- At the top of an arm's shoulder stack, this part closes the tie rod and steadies the turning stack in a fixed plate.
- Datum: its seat inside the top hub; heights are upward.
- Hub: bore 25 mm at its mouth, narrowing to 24.74 mm at the seat, open from 0 to 12.5 mm.
- Tie rod: M8, ends at 14.5 mm, pulls with 920 N.
- Plate: carries a plastic bush of 12.06 mm bore from 15 to 21 mm, with a flange 20 mm across on its underside. The plate is fitted afterwards, from above.
- It must be tightened from above, in a space no wider than the hub's bore.
- Radial load 110 N; it swings through 160 degrees at 120 deg/s, without grease.
- 500 pieces a year.

Nut and journal are one turned piece, so the journal runs true to the thread and the hub. Stainless 303 gives a smooth journal that doesn't rust on a dry plastic bush.

The body is 24.6 mm across, which centres it in the hub with 0.07 mm a side at the seat and 0.2 mm at the mouth. It ends at 14 mm, 1 mm below the bush's flange, so the plate never carries the stack's preload. The journal is 11.98 mm across and ends flush with the bush at 21 mm. Pressure in the bush is 110 / (12 × 6) = 1.5 MPa.

The M8 thread runs through and leaves a 2 mm wall in the journal; bending there is about 3 MPa. No socket would fit round the body inside the hub, so two 3 mm holes in the shoulder, 18 mm apart, take a face spanner.

CAD program (CadQuery, mm):

```python
"""Pivot."""

import cadquery as cq

STACK = 55  # from one housing to the next on an axle
DISC_Z = 25
HUB_SEAT = 10
PLATE_T = 5
PLATE_Z = STACK + DISC_Z + 1
PIVOT_D = 12
PIVOT_BODY = 24.6
PIVOT_HOLES = 9
PIVOT_R, PIVOT_L, PIVOT_SHOULDER = PIVOT_D / 2 - 0.01, PLATE_Z + PLATE_T - STACK - HUB_SEAT, DISC_Z - HUB_SEAT - 1


def make_pivot():
    """The shoulder tie rod's upper nut: centred in the hub, journal on top, its shoulder under the bush."""
    r = PIVOT_R
    return (
        cq.Workplane("XZ")  # M8 through
        .polyline([
            (4, 0),
            (PIVOT_BODY / 2, 0),
            (PIVOT_BODY / 2, PIVOT_SHOULDER),
            (r, PIVOT_SHOULDER),
            (r, PIVOT_L - 0.5),
            (r - 0.5, PIVOT_L),
            (4, PIVOT_L),
        ])
        .close()
        .revolve(360, (0, 0, 0), (0, 1, 0))
        .copyWorkplane(cq.Workplane("XY", origin=(0, 0, PIVOT_SHOULDER)))
        .pushPoints([(PIVOT_HOLES, 0), (-PIVOT_HOLES, 0)])  # for a face spanner
        .hole(3, 4)
    )


result = make_pivot()
```
